A spray boom on a multicopter needs a stay that holds it up at mid-length. The stay runs between two pins 531.15 mm apart, sloping down 98 mm on the way out. Each pin passes through an eye fitting whose shoulder is 16 mm from the pin, and whose spigot, 14 long, is glued into your part. The eyes will be turned to suit your bore, with 0.05 mm all round for glue. The boom half with its nozzles weighs about 0.4 kg, centred near the lower pin. Reckon with 3 g up or down, so about 65 N of pull or push along the stay. It hangs in the spray and is rinsed daily. Light weight matters. 120 a year.

Pull is no problem here; push decides the size, since a long thin stay buckles. A tube of 8 by 1 in 6061 has a second moment of 137 mm⁴. Over 531 mm between pins it buckles at π² × 69,000 × 137 / 531² = about 330 N, five times the 65 N. In plain pull the 22 mm² of metal sees 3 MPa.

The two shoulders take 32 of the distance between pins, which leaves 499.15. The tube is cut to 499, and the glue takes up the rest. Its 6 mm bore gives the eyes a spigot of 5.9.

There are no holes to weaken it. It is sawn from drawn tube and anodised against the spray, and weighs about 30 g.

The part in build123d (millimetres):

```python
"""Strut."""

import math
from build123d import *

PORT_THREAD = 12
PORT_PITCH = 1.5
BOOM_Z = -170
BOOM_RISE = 2.5
NOZZLE_FIRST, NOZZLE_PITCH = 133, 390
NOZZLE_YS = [NOZZLE_FIRST + NOZZLE_PITCH * k for k in range(3)]
STRUT_D = 8
STRUT_WALL = 1
STRUT_Z = -40
EYE_SHOULDER = 16
CLIP_PINCH_Z = 9.5
STRUT_FOOT = (Pos(0, 0, BOOM_Z) * Rot(BOOM_RISE, 0, 0) * Pos(0, NOZZLE_YS[1], CLIP_PINCH_Z)).position
STRUT_SPAN = (STRUT_FOOT - Vector(0, 0, STRUT_Z)).length
STRUT_L = math.floor(STRUT_SPAN - 2 * EYE_SHOULDER)
ON_BASE = (Align.CENTER, Align.CENTER, Align.MIN)
PITCH = {3: 0.5, 4: 0.7, 5: 0.8, 6: 1, 8: 1.25, PORT_THREAD: PORT_PITCH}


def core_depth(hole):
    """How deep the core hole of a blind thread is drilled."""
    return hole.depth + 3 * PITCH[hole.d]


def rod(at, along, d, length, mode=Mode.ADD):
    with Locations(Plane(at, z_dir=along)):
        Cylinder(d / 2, length, align=ON_BASE, mode=mode)


def cut_holes(holes):
    for hole in holes:
        rod(hole.at, hole.along, hole.d, hole.depth, Mode.SUBTRACT)
        if hole.kind == "tap" and not hole.through:
            rod(hole.at, hole.along, hole.d - PITCH[hole.d], core_depth(hole), Mode.SUBTRACT)
        if hole.lead:
            with Locations(Plane(hole.at, z_dir=hole.along)):
                Cone(hole.d / 2 + hole.lead, hole.d / 2 - 0.2, hole.lead + 0.2, align=ON_BASE, mode=Mode.SUBTRACT)


d = STRUT_D
wall = STRUT_WALL
length = STRUT_L
holes = ()

with BuildPart() as part:
    with BuildSketch():
        Circle(d / 2)
        Circle(d / 2 - wall, mode=Mode.SUBTRACT)
    extrude(amount=length)
    cut_holes(holes)

result = part.part
```
